Backbone of a 0.55 kg two-wheeled robot; 3,000 a year. Datum: the ground below the axle, on the centre plane; x sideways, y rearward, z up, in mm.

- Side plates carry the legs and bear at x = ±28.5. Each takes M2 screws at (y, z) = (−23.6, 78.7) and (−7.6, 115.3), and 1.5 pins at (−17.3, 115.3) and (21.6, 115.3). Panel screws, M2: (−12.6, 115.3), (15, 107.8), (−20.6, 74.3).
- Head, against y = −27.5: M2 at x ±24 and at (−10, 120.3), (10, 87.3), the former at both heights; 2 mm pegs at (10, 120.3), (−10, 87.3). Its processor gives 8 W at most around z 103.8.
- Circuit board above z = 118: M2 posts at x ±17.6, y −17.3 and 21.5. Leads come up from below.
- Battery, 52 x 19 x 38 high, centred at (−12.7, 93.4), enters sideways.
- Rear cover, 1.5 sheet: M2 at x ±9, y 24.5, z 115.3; its lower edge ends at y −1.4, z 79.2.

Nearly everything here runs straight across the robot, so the frame is a length of our own 6063-T6 extrusion, sawn to 57 mm. At 3,000 a year that is 171 m of section, and it saves milling the shape from a block. Aluminium also spreads the processor's heat.

Most walls are 1.4 mm. The front is 4.2 mm thick where the head's screws enter, and the deck has lumps along its underside for the pins and three of the five screws at each end. Two of the section's edges stop the battery. A groove 2.0 mm high takes the rear cover's lower edge, so that cover needs only its two upper screws.

After sawing, a 51 x 15 mm window is milled in the deck for the leads, and the holes are drilled and tapped in a jig.

CAD program (CadQuery, mm):

```python
"""Frame."""

import math
import cadquery as cq

WALL = 1.4
M2 = 2
M2_TAP_DRILL = 1.6
BOARD_HOLE = 2.2
FRAME_X = 28.5
FRONT_Y = -27.5
BACK_Y = 24.5
DECK_Z = 118
FRAME_TOP_Z = 122.8
PORTS = [(-12.6, 115.3), (15, 107.8), (-20.6, 74.3)]  # screws of the side panels
PORT_DEPTH, POST_DEPTH, BACK_DEPTH, RIB_T, RIB_W = 8.5, 6.5, 5.8, 4.2, 4.8
PLATE_SCREWS, PLATE_SCREW_DEPTH = [(-23.6, 78.7), (-7.6, 115.3)], 5.2  # the side plate's own screws, flush under the panel
PLATE_PINS = [(-17.3, 115.3), (21.6, 115.3)]
PIN_D = 1.5
PIN_DEPTH = 6.3
DECK_WINDOW, DECK_WINDOW_R, DECK_WINDOW_Y = (51, 15), 3.5, 6
BACK_T = 1.52
BACK_KNEES, BACK_LIP_Y = [(BACK_Y, 94.5), (8.5, 79.2)], -1.4
BACK_SCREW_X, BACK_SCREW_Z, BACK_PLAY = 9, 115.3, 0.25
BOARD_POST_X, BOARD_POST_Y = 17.6, (-17.3, 21.5)
HEAD_Z = 103.8
MODULE_HOLES = (48, 33)
SHELL_FIXING_X = 10
POSTS = [(side * BOARD_POST_X, y) for side in (1, -1) for y in BOARD_POST_Y]
MODULE_SCREWS = [(i * MODULE_HOLES[0] / 2, j * MODULE_HOLES[1] / 2) for i in (1, -1) for j in (1, -1)]
SHELL_SCREWS, SHELL_PEGS = ([(way * j * SHELL_FIXING_X, j * MODULE_HOLES[1] / 2) for j in (1, -1)] for way in (-1, 1))


def outline(plane, corners):
    """A closed wire on the named plane with rounded corners, each given as (x, y, radius)."""
    count = len(corners)
    points = [cq.Vector(x, y, 0) for x, y, _ in corners]
    ways = [(points[(k + 1) % count] - p).normalized() for k, p in enumerate(points)]
    bends = []
    for k, point in enumerate(points):
        before, after, r = ways[k - 1], ways[k], corners[k][2]
        turn = math.atan2(before.cross(after).z, before.dot(after))
        reach, bulge = r * math.tan(abs(turn) / 2), r / math.cos(turn / 2) - r
        bends.append((point - before * reach, point + (after - before).normalized() * bulge, point + after * reach))
    last = bends[-1][2]
    wire = cq.Workplane(plane).moveTo(last.x, last.y)
    for start, middle, end in bends:
        if (start - last).Length > 1e-5:
            wire = wire.lineTo(start.x, start.y)
        wire = wire.threePointArc((middle.x, middle.y), (end.x, end.y))
        last = end
    return wire.close()


def frame_section():
    """Front wall with two tapped ribs, deck with its screw ports and a stop for the pack, and the belly with two more ports, a second stop and a groove for the back cover."""
    inner, rib, under = FRONT_Y + WALL, FRONT_Y + RIB_T, DECK_Z - WALL
    low, lip = HEAD_Z - MODULE_HOLES[1] / 2, BACK_LIP_Y + 2
    floor, roof = BACK_KNEES[1][1] - BACK_T - BACK_PLAY, BACK_KNEES[1][1] + BACK_PLAY
    return [
        (FRONT_Y, FRAME_TOP_Z, 0.5), (FRONT_Y, 82, 5), (-22.6, 71.6, 2.5), (-18, 71.6, 2), (-16.4, 72.5, 2), (-8.4, 72.5, 3), (-3, floor - 1.2, 1),
        (lip, floor - 1.2, 0.4), (lip, floor, 0.4), (BACK_LIP_Y - 0.4, floor, 0.3), (BACK_LIP_Y - 0.4, roof, 0.3),
        (lip, roof, 0.4), (lip, roof + 1.1, 0.4), (-3.2, roof + 1.1, 0.4), (-3.2, 78.7, 1), (-9, 73.9, 2), (rib, 73.9, 10.6), (rib, low + RIB_W / 2, 0.5), (inner, low + RIB_W / 2, 0.5),
        (inner, under, 1), (-19.8, under, 0.5), (-19.8, 112.9, 1), (-8.5, 112.9, 1.5), (-4.8, 109.2, 0.4), (-4.8, under, 0.5),
        (18.8, under, 0.5), (18.8, 112.8, 0.5), (16, 110.3, 0.5), (12.5, 110.3, 2), (12.5, 105.3, 2), (17.5, 105.3, 2), (17.5, 109.4, 0.5), (20.7, 112.6, 0.5),
        (BACK_Y, 112.6, 0.5), (BACK_Y, DECK_Z, 0.5), (rib, DECK_Z, 0.5), (rib, FRAME_TOP_Z, 0.5)]


frame = outline("YZ", frame_section()).extrude(FRAME_X, both=True)
deck_window = (
    cq.Workplane("XY", origin=(0, DECK_WINDOW_Y, DECK_Z))
    .rect(*DECK_WINDOW)
    .extrude(-WALL)
    .edges("|Z")
    .fillet(DECK_WINDOW_R)
)
frame = frame.cut(deck_window)

for side in (1, -1):
    end = cq.Workplane("YZ", origin=(side * FRAME_X, 0, 0))
    for places, d, depth in (
        (PORTS, M2, PORT_DEPTH),
        (PORTS, M2_TAP_DRILL, PORT_DEPTH + 1.5),
        (PLATE_SCREWS, M2, PLATE_SCREW_DEPTH),
        (PLATE_SCREWS, M2_TAP_DRILL, PLATE_SCREW_DEPTH + 1.5),
        (PLATE_PINS, PIN_D, PIN_DEPTH + 0.5),
    ):
        frame = frame.cut(end.pushPoints(places).circle(d / 2).extrude(-side * depth))

frame = frame.cut(cq.Workplane("XY", origin=(0, 0, DECK_Z)).pushPoints(POSTS).circle(M2 / 2).extrude(-POST_DEPTH))

front = cq.Workplane("XZ", origin=(0, FRONT_Y, HEAD_Z))
for places, d in ((MODULE_SCREWS + SHELL_SCREWS, M2), (SHELL_PEGS, BOARD_HOLE)):
    frame = frame.cut(front.pushPoints(places).circle(d / 2).extrude(-RIB_T))

back_screws = (
    cq.Workplane("XZ", origin=(0, BACK_Y, BACK_SCREW_Z))
    .pushPoints([(side * BACK_SCREW_X, 0) for side in (1, -1)])
    .circle(M2 / 2)
    .extrude(BACK_DEPTH)
)
frame = frame.cut(back_screws)

result = frame
```
